Scrap on a rail has to be pushed aside before a cart's wheel reaches it. The rail is live at 36 V, and the scrap must not connect it to the cart's steel frame.

Heights are above the rail top.
- Carrier: a flat steel plate, 160 mm wide, whose lower edge is at 60 mm. It stands behind the blade, so scrap pushes the blade against it.
- Two M10 bolts with 30 mm washers, 100 mm apart, at 118 mm.
- The blade's edge is normally at 6 mm and must be adjustable by 10 mm up or down as wheels and blade wear.
- The rail head is 51 mm wide.
- Expect pushes of 500 N at the edge.
- Yearly need: 200.

Phenolic laminate insulates, stands knocks and can be sawn from strip, so 200 blades a year need no tooling. Rubber would insulate too, but would fold under wedged scrap.

The blade is 150 mm high and as wide as its carrier, 160 mm, well over the rail head. From the carrier's edge 54 mm hang free. A push of 500 N there bends it with 27 N·m, and at 15 mm thick the stress is 27,000 / 6000 = 4.5 MPa.

With the edge at 6 mm, the bolts sit 112 mm above it, and that is where the slots are centred. Each slot is 31 mm long and 11 mm wide, which lets an M10 bolt move 10.5 mm either way. The washers bridge the slots and spread the clamping force on the laminate. The slots are the only milling.

The part in FreeCAD (millimetres):

```python
"""Sweeper blade. Its lower edge is x = 0."""

import FreeCAD as App
import Part
from FreeCAD import Vector

RAIL_H = 107
SWEEPER_W = 160
BLADE_H, BLADE_T, BLADE_GAP = 150, 15, 6  # the insulating blade that is bolted to the carrier
BLADE_BOLT_Z, BLADE_BOLT_PITCH, BLADE_SLOT = RAIL_H + 118, 100, (31, 11)  # the blade is set 10 up or down, as treads and blade wear
BLADE_SLOTS = [(BLADE_BOLT_Z - RAIL_H - BLADE_GAP, s * BLADE_BOLT_PITCH / 2) for s in (-1, 1)]


def slot(x, y, length, width, height):
    r = width / 2
    c = length / 2 - r
    a, b = Vector(x - c, y - r, 0), Vector(x + c, y - r, 0)
    d, e = Vector(x + c, y + r, 0), Vector(x - c, y + r, 0)
    wire = Part.Wire([
        Part.LineSegment(a, b).toShape(),
        Part.Arc(b, Vector(x + c + r, y, 0), d).toShape(),
        Part.LineSegment(d, e).toShape(),
        Part.Arc(e, Vector(x - c - r, y, 0), a).toShape(),
    ])
    return Part.Face(wire).extrude(Vector(0, 0, height))


blade = Part.makeBox(BLADE_H, SWEEPER_W, BLADE_T, Vector(0, -SWEEPER_W / 2, 0))
for x, y in BLADE_SLOTS:
    blade = blade.cut(slot(x, y, *BLADE_SLOT, BLADE_T))

result = blade
Part.show(result)
```
